The robot's head nods in a fork. A motor drives one leg; you design the one that only carries.

Take the tilt axis as zero height, and as zero depth the plane of the leg's side that looks toward the head's gimbal.
- A 608 bearing (8 × 22 × 7 mm) sits on the axis, entered from the gimbal's side. An 8 mm shoulder screw with a 13 mm head comes through it from outside; the underside of its head stands 7.5 mm out.
- A turntable's top lies 111 mm below the axis. Two M4 screws come up through it, 20 mm apart and 4 mm out from the zero plane, and reach 7 mm above its top.

The head swings 30° each way. If someone shoves it sideways with 200 N, this leg takes about half, at the axis. A fabric sleeve keeps rain off. We build 60 a year.

A side shove bends the leg across its thickness. With 100 N at 111 mm the foot sees 11 N·m. A section of 32 × 8 mm has 341 mm³, so the stress is 33 MPa, far below what aluminium 6061-T6 bears. The part is milled from that and anodised.

The top is a half round, 16 mm in radius, which leaves 5 mm of metal round the bearing. The seat is 7 mm deep and 0.02 mm under size for a press fit. Behind it a 1 mm lip with a 19 mm bore stops the outer ring, and that bore leaves room for the screw's 13 mm head.

The foot stands flat on the turntable. Its two M4 threads are 10 mm deep, so that the screws don't run out of thread; they fill 7 mm, 1.75 diameters. The shove pries on them: 11,100 / 4 mm / 2 = 1.4 kN each. Over 7 mm the aluminium thread shears on about 77 mm², so it sees 18 MPa, which it bears easily. They lie in the middle of the 8 mm thickness, with 2 mm of metal on each side.

CAD program (build123d, mm):

```python
"""Tilt idler leg. One leg of the tilt or roll fork: its axis is z, its inner face z = 0 and its foot toward -y."""

import math
from build123d import *

X, Y, Z = Vector(1, 0, 0), Vector(0, 1, 0), Vector(0, 0, 1)
PITCH = {3: 0.5, 4: 0.7, 5: 0.8, 6: 1.0, 8: 1.25}
CLEAR = {3: 3.4, 4: 4.5, 5: 5.5, 6: 6.6}
BEARINGS = {"6001": (12, 17.1, 28, 8), "6004": (20, 27, 42, 12), "6805": (25, 28.8, 37, 7), "608": (8, 12.5, 22, 7)}  # bore, inner ring, outside, width
LEAD = 0.5  # lead-in chamfers
PRESS = 0.02
NECK_DECK_Z = 573
NECK_Z = 736
HORN_PCD = 18
NECK_BEAM = (352, 84, 12)
PAN_H = 27
PAN_Z = NECK_DECK_Z + NECK_BEAM[2]
GEAR_Z = PAN_Z + PAN_H + 1
GEAR_W = 6
SPINDLE_HUB = (44, 3)
TABLE_T = 3
TABLE_Z = GEAR_Z + GEAR_W + SPINDLE_HUB[1]
LEG_W, LEG_T, LEG_SCREWS, LEG_THREAD = 32, 8, 20, 10
RIM_DROP = 12
HEAD_PLATE_Z = 52
LEG_L = {"Tilt": NECK_Z - TABLE_Z - TABLE_T, "Roll": HEAD_PLATE_Z - RIM_DROP}


def along(point, way, x_dir=None):
    """The place at point whose z points along way; its y points up where it can."""
    way = Vector(way)
    return Plane(Vector(point), x_dir or (Z.cross(way) if abs(way.Z) < 0.99 else X), way).location


def ring(pcd, count, start=0):
    return [(pcd / 2 * math.cos(a), pcd / 2 * math.sin(a)) for a in (math.radians(start + 360 * k / count) for k in range(count))]


def bore(points, way, diameter, depth):
    """Holes that enter at points, against way."""
    with Locations(*(along(p, way) for p in points)):
        Cylinder(diameter / 2, depth, align=(Align.CENTER, Align.CENTER, Align.MAX), mode=Mode.SUBTRACT)


def tap_drill_depth(size, depth):
    return depth + 3 * PITCH[size]


def tapped(points, way, size, depth):
    """Blind threads, with the tap drill's run-out and point."""
    core, deep = size - PITCH[size], tap_drill_depth(size, depth)
    bore(points, way, size, depth)
    bore(points, way, core, deep)
    with Locations(*(along(Vector(p) - Vector(way) * deep, -Vector(way)) for p in points)):
        Cone(core / 2, 0, core / 2 / math.tan(math.radians(59)), align=(Align.CENTER, Align.CENTER, Align.MIN), mode=Mode.SUBTRACT)


def disc(diameter, start, end, mode=Mode.ADD):
    with Locations((0, 0, (start + end) / 2)):
        Cylinder(diameter / 2, abs(end - start), mode=mode)


def lead_in(part, *rims, size=LEAD):
    """Chamfers the round edges (diameter, z) about the z axis."""
    chamfer([e for e in part.edges().filter_by(GeomType.CIRCLE) for d, z in rims if abs(e.radius - d / 2) < 1e-3 and (e.arc_center - Z * z).length < 1e-3], size)


axis = "Tilt"
driven = False

length, (_, _, seat, width) = LEG_L[axis], BEARINGS["608"]
with BuildPart() as part:
    with BuildSketch():
        Circle(LEG_W / 2)
        Rectangle(LEG_W, length, align=(Align.CENTER, Align.MAX))
    extrude(amount=LEG_T)
    if driven:
        bore([(*p, LEG_T) for p in ring(HORN_PCD, 4, 45)], Z, CLEAR[3], LEG_T)
    else:
        disc(seat - 3, 0, LEG_T, Mode.SUBTRACT)
        disc(seat - PRESS, 0, width, Mode.SUBTRACT)
        lead_in(part, (seat - PRESS, 0))
    tapped([(s * LEG_SCREWS / 2, -length, LEG_T / 2) for s in (1, -1)], -Y, 4, LEG_THREAD)

result = part.part
```
